- This latched arm carries the upper pivot of a breaker's contact links. Released, it swings up 18° and lets the contacts open.
- Datum: its 4 mm pivot pin, cradle latched; u up the panel, h away from it.
- Links, 2.2 mm apart, hang on a 4.2 mm pin at (-13.3, 18.8).
- The latch's web spans u = -40.1 to -38.9. The top edge of its 3.6 mm wide window, at h = 2, holds the cradle down. A spring presses the web towards the cradle.
- For resetting, a 3.2 mm lever pin slides along the cradle from (-7.4, 17.2) to (-6.2, 22.8), measured on the cradle. At (-6.3, 22.2) the nose is level with the window's top edge; the rest of the way presses it 1.6 mm lower, so that the latch can swing in.
- With contacts closed, the lower link's straight side must rest 4.54 mm from the pivot.
- A 4 mm pin at (9.0, 6.5) ends the swing.
- Springs pull up to 320 N through the link pin, 21.7 mm from the pivot: 320 × 21.7 / 39.5 = 176 N at the latch.
- 50,000 are made yearly.

Everything that touches the cradle does so in one plane, so a flat plate can be pivot, hook, ramp and stop at once. It is stamped from 2 mm sheet, which leaves 0.1 mm to each link.

- **Nose:** a square face at h = 2 passes right through the latch's web. Behind its rounded edge it carries 176 N on 2 × 1 mm, or 88 MPa, and it slides off at every trip. This and the ramp are why the steel is 16MnCr5, case-hardened.
- **Tail:** the plate continues 13.5 mm below the nose. While the cradle is up, the latch's web leans on this tail and can't swing in under the nose and block its return.
- **Ramp:** a straight edge follows the lever pin's path, so that the handle presses the cradle down again.
- **Hub:** its 4.54 mm radius stops the lower link in the closed position.
- **Front edge:** it is straight and meets the stop pin after 18°.

Zinc plating protects it from rust.

The model, in OpenSCAD:

```openscad
// Cradle, latched, drawn in the breaker's own (u, h): its pivot, the brief's datum, is at CRADLE.

$fn = 180;

THIN = 1.2;
THICK = 2;
PIVOT = [75.5, 64];
SHAFT = [74, 30];
CRADLE = [90.6, 58];
HANGER = [77.3, 76.8];
LATCH = [45.3, 49];
OFF = 16.5;
TRIPPED = 18;
WIPE = 4;
THROW = 18;
SHORT = 6.5;
CRANK = [12.8, 13.5];
UPPER_L = 20;
LOWER_EYE = 4.6;
RESET_PIN = [13, 13];
HOOK_D = 3.2;
WEB = 5.2;
NOSE_H = 60;
LINK_PIN = [4.2, 3];
eps = 0.1;

function turned(point, angle, about = [0, 0]) =
    let (d = point - about)
    about + [d.x * cos(angle) - d.y * sin(angle), d.x * sin(angle) + d.y * cos(angle)];

function heading(way) = atan2(way.y, way.x);

function unit(v) = v / norm(v);

DRIVE_ON = SHAFT + turned(CRANK, -WIPE);
UPPER_ON = heading(DRIVE_ON - HANGER) - SHORT;
KNEE_ON = HANGER + turned([UPPER_L, 0], UPPER_ON);
HUB = -turned(CRADLE - DRIVE_ON, -heading(KNEE_ON - DRIVE_ON)).y - LOWER_EYE;

// The arc of radius r that rounds corner p between its neighbours a and b.
function rounded(a, p, b, r) =
    let (
        u = unit(a - p),
        v = unit(b - p),
        half = acos(u * v) / 2,
        centre = p + unit(u + v) * r / sin(half),
        start = heading(p + u * r / tan(half) - centre),
        sweep = (180 - 2 * half) * sign(cross(p - a, b - p)),
        steps = ceil(abs(sweep) * $fn / 360)
    )
    [for (i = [0 : steps]) centre + r * [cos(start + sweep * i / steps), sin(start + sweep * i / steps)]];

// A polygon of [x, y] or, for a rounded corner, [x, y, radius].
module outline(corners) {
    n = len(corners);
    xy = [for (c = corners) [c.x, c.y]];
    polygon([
        for (i = [0 : n - 1])
            each len(corners[i]) == 3
                ? rounded(xy[(i + n - 1) % n], xy[i], xy[(i + 1) % n], corners[i][2])
                : [xy[i]]
    ]);
}

module disc(d, place = [0, 0]) {
    translate(place) circle(d = d);
}

// the lever's reset pin slides up the ramp while it goes from TRIPPED to OFF
high = PIVOT + turned(RESET_PIN, OFF);
low = turned(PIVOT + turned(RESET_PIN, OFF - TRIPPED), THROW, CRADLE);
way = unit(high - low);
foot = low - way * 2.5 + turned(way, 90) * HOOK_D / 2;
horn = high + way * 1.9 + turned(way, 90) * HOOK_D / 2;
// the nose is square, so that little force holds the latch; it bears beside the latch's pivot, and so turns the freed latch aside
root = [LATCH.x + WEB + THIN + 1.8, NOSE_H];
nose = [LATCH.x + WEB + THIN - 1.4, NOSE_H];
back = CRADLE.x - HUB + 0.3;
front = CRADLE.x + HUB;

difference() {
    translate([0, 0, -THICK / 2])
        linear_extrude(THICK)
            union() {
                outline([
                    [back, CRADLE.y], [front, CRADLE.y], [front, 69.6, 1.5], [86.3, 69.6, 3],
                    [foot.x, foot.y, 1.5], [horn.x, horn.y, 1],
                    [80.8, horn.y, 1], [78.8, 81.1, 1], [72, 81.1, 6], [60, 75, 8],
                    [root.x, 66, 4], [root.x, root.y, 0.6], [nose.x, nose.y, 0.4],
                    [50.2, 53.5, 30], [52, 46.5, 1], [57, 46.5, 2],
                    [60, 66.5, 5], [68, 66.2, 8], [85.2, 62.8, 4]
                ]);
                disc(2 * HUB, CRADLE);
            }
    translate([0, 0, -THICK / 2 - eps])
        linear_extrude(THICK + 2 * eps) {
            disc(4.15, CRADLE);
            disc(LINK_PIN[0] + 0.1, HANGER);
        }
}
```
